- Keeps a helical pinion on the end of a reducer's shaft; three per machine, 120 a year.
- Datum: the pinion's outer end face. The shaft, 32 mm in diameter, ends 1 mm inside it and has an M12 thread in its centre.
- The pinion's keyway reaches 19.3 mm from the axis.
- A fixed steel surface lies 15 mm beyond the datum. On one axis a sliding tube passes 22.8 mm from the shaft's centre.
- Load: the slanted teeth push the pinion off with up to 3.3 kN.
- Oil mist and dust.

Only 15 mm is free beyond the pinion. A cap screw's 12 mm head on even a 3 mm washer would fill it. The washer is therefore 10 mm thick and swallows a countersunk M12 head, which leaves 5 mm clear.

The 90 degree countersink opens to 27.4 mm and is 6.7 mm deep, so 3.3 mm of the 14 mm hole stays straight beneath it.

The outside is 40 mm. That covers the keyway but for its outer corners, and passes the sliding tube with 2.8 mm to spare. The washer bears on the pinion alone, since the shaft ends 1 mm short; the screw can clamp fully.

On that ring of about 355 mm2, 3.3 kN is only 9 MPa, but the tightened M12 screw adds some 50 kN, or 141 MPa. The 150 MPa in all is half the yield of free-cutting steel, about 300 MPa, so that will do. It is turned from bar, its seat faced in a second chucking, and blackened.

The part in FreeCAD (millimetres):

```python
"""Pinion washer. Its countersink takes an ISO 10642 M12 head."""

import FreeCAD as App
import Part
from FreeCAD import Vector

CLEAR = {5: 5.5, 6: 6.6, 8: 9, 10: 11, 12: 14, 16: 17.5, 20: 22}
LEAD_IN = 0.5
WASHER_D = 40
WASHER_T = 10
WASHER_SINK_D = 27.4
PINION_SCREW = 12

washer = Part.makeCylinder(WASHER_D / 2, WASHER_T)
rims = [e for e in washer.Edges if isinstance(e.Curve, Part.Circle)]
washer = washer.makeChamfer(LEAD_IN, rims)

hole_r = CLEAR[PINION_SCREW] / 2
sink_r = WASHER_SINK_D / 2
sink_depth = sink_r - hole_r  # 90 degree countersink
hole = Part.makeCylinder(hole_r, WASHER_T + 2, Vector(0, 0, -1))
sink = Part.makeCone(hole_r, sink_r, sink_depth, Vector(0, 0, WASHER_T - sink_depth))
washer = washer.cut(hole).cut(sink)

result = washer
Part.show(result)
```
